- Carries a small camera's ball head on the end of a plastic bracket beside a robot's gripper.
- Datum: a point on the bracket's flat end face, which spans about x = −18 to 18 and y = −12 to 10 mm between rounded corners. The bracket is 42 mm wide. The wall there is only 2.5 mm of ABS.
- Bracket holes: two of 3.4 mm, at (−12, −4) and (−12, 5), with room for nuts behind.
- Ball head: centred at (7, 0), base 18 mm across, with an M6 stud 5.5 mm long. It is screwed in and out by hand.
- Head, camera and plug weigh 0.1 kg. A user who aims the camera may push with 20 N, 45 mm above the plate.
- Indoor use.
- Quantity: 3,000 a year.

A 2.5 mm plastic wall cannot hold an M6 thread that is used often, so this plate provides one in metal. It is 6 mm thick: the 5.5 mm stud finds thread over its whole length and cannot press on the plastic behind.

The outline, 42 x 20 mm with 3 mm corners, covers nearly the whole end face. A push of 20 N, 45 + 6 = 51 mm above the wall, makes 1.02 N m, and the plate spreads it over the wall. At worst it tilts about the face's near edge, 6 mm from the screws, which then share 1020 / 6 = 170 N.

The two M3 screws stand clear of the ball head's base and can be tightened with it in place. The plate is flat, so it is laser cut from 5052-H32, then drilled and tapped, with no tool to pay for.

CAD program (OpenSCAD, mm):

```openscad
// Head plate.
// Screwed to the bracket's end face, it gives the ball head a metal thread.

$fn = 96;

clear_3 = 3.4;
head_plate = [42, 20, 6];
plate_screws = [[-12, -4], [-12, 5]];
head_aside = 7;

corner_r = 3;
head_hole_r = 3;
eps = 0.01;

module through_hole(r) {
    translate([0, 0, -eps])
        cylinder(r = r, h = head_plate.z + 2 * eps);
}

module head_plate() {
    difference() {
        linear_extrude(head_plate.z)
            offset(r = corner_r)
                square([head_plate.x - 2 * corner_r, head_plate.y - 2 * corner_r], center = true);

        for (p = plate_screws)
            translate(p)
                through_hole(clear_3 / 2);

        translate([head_aside, 0])
            through_hole(head_hole_r);
    }
}

head_plate();
```
